- Front end plate of a camera pod on an outdoor robot; it holds the camera's window.
- Datum: the lens axis, at the plate's inner face; depths run into the pod.
- Pod: 101 wide, 95 high, corner radius 8.
- Window: glass, 54 x 2 mm, on the axis. The lens is 44 mm wide and starts 4 mm behind the inner face.
- Floor tray: top surface 35.5 below the axis, with M3 threads 33 either side and 8 deep.
- Cover: 2 mm sheet over top and sides, its top's inside 45.5 above the axis, with M3 screw holes 15 either side and 8 deep. Foam tape inside it needs a face 2.1 mm away.
- Load: a 165 N shove sideways.
- IP54; 100 a year.

This plate closes the pod, holds the glass and gives the folded cover a face to seal on, so it is milled from one piece of 6061, then tumbled and anodised black.

The outer plate is 4 mm thick with a 2 mm rounded edge. The glass goes in from behind, into a seat 54.4 mm wide and 2 deep, against a lip with a 46 mm opening. A knock from outside can push it only against its bond, but the lip shields its rim, and the opening stays wider than the lens.

Behind the plate a frame 4 mm deep stands 2.1 mm inside the cover for the foam. A lower lug, 7 mm high, is screwed down to the tray, and an upper one is threaded for the cover. A shove at the top edge puts 165 x 83 / 66 = 208 N on a lower screw, little for an M3.

CAD program (CadQuery, mm):

```python
"""Zoom bezel."""

import cadquery as cq

CLEAR = {2.5: 2.9, 3: 3.4, 4: 4.5, 5: 5.5, 6: 6.6, 8: 8.4}  # clearance holes
SEAM_GAP = 2.1
POD = (101, 266, 95)
POD_R = 8
POD_CAP_T = 4
POD_EDGE_R = 2
COVER_T = 2
TRAY_THICK = 12
POD_INNER = POD[0] / 2 - COVER_T - SEAM_GAP
POD_DECK = TRAY_THICK - POD[2] / 2
FRAME_DEPTH, LUG_DEPTH, LUG_H, FRAME_SIDE, CAP_SCREW, COVER_SCREW = 4, 12, 7, 2.5, (33, 8), (15, 8)
ZOOM_WINDOW = 54
WINDOW_T = 2
WINDOW_LAP = 4
UP = (True, True, False)

FRAME_TOP = POD[2] / 2 - COVER_T
UPPER_LUG_W = 2 * COVER_SCREW[0] + 14
LOWER_LUG_HOLES = [(way * CAP_SCREW[0], CAP_SCREW[1]) for way in (-1, 1)]
UPPER_LUG_THREADS = [(way * COVER_SCREW[0], COVER_SCREW[1]) for way in (-1, 1)]


def make_zoom_bezel():
    """A pod's end plate; z runs into the pod."""
    middle, height = (FRAME_TOP + POD_DECK) / 2, FRAME_TOP - POD_DECK
    plate = (
        cq.Workplane("XY", origin=(0, 0, -POD_CAP_T))
        .box(POD[0], POD[2], POD_CAP_T, centered=UP)
        .edges("|Z")
        .fillet(POD_R)
        .faces("<Z")
        .edges()
        .fillet(POD_EDGE_R)
    )

    # the cover's seal lies on it
    frame = (
        cq.Workplane("XY", origin=(0, POD_DECK, 0))
        .box(2 * POD_INNER, height - SEAM_GAP, FRAME_DEPTH, centered=(True, False, False))
        .edges("|Z and >Y")
        .fillet(POD_R - COVER_T - SEAM_GAP)
    )
    opening = (
        cq.Workplane("XY", origin=(0, middle, 0))
        .box(2 * (POD_INNER - FRAME_SIDE), height - 2 * LUG_H, FRAME_DEPTH, centered=UP)
        .edges("|Z")
        .fillet(6)
    )

    lower_lug = (
        cq.Workplane("XY", origin=(0, POD_DECK + LUG_H / 2, 0))
        .box(2 * CAP_SCREW[0] + 12, LUG_H, LUG_DEPTH, centered=UP)
    )
    upper_lug = (
        cq.Workplane("XY", origin=(0, FRAME_TOP - LUG_H / 2, FRAME_DEPTH))
        .box(UPPER_LUG_W, LUG_H, LUG_DEPTH - FRAME_DEPTH, centered=UP)
    )
    end = plate.union(frame.cut(opening)).union(lower_lug).union(upper_lug)

    lower_holes = (
        cq.Workplane("XZ", origin=(0, POD_DECK, 0))
        .pushPoints(LOWER_LUG_HOLES)
        .circle(CLEAR[3] / 2)
        .extrude(-LUG_H)
    )
    upper_threads = (
        cq.Workplane("XZ", origin=(0, FRAME_TOP, 0))
        .pushPoints(UPPER_LUG_THREADS)
        .circle(3 / 2)
        .extrude(LUG_H)
    )
    seat = cq.Workplane("XY").circle((ZOOM_WINDOW + 0.4) / 2).extrude(-WINDOW_T)
    window = cq.Workplane("XY").circle(ZOOM_WINDOW / 2 - WINDOW_LAP).extrude(-POD_CAP_T)
    return end.cut(lower_holes).cut(upper_threads).cut(seat).cut(window)


result = make_zoom_bezel()
```
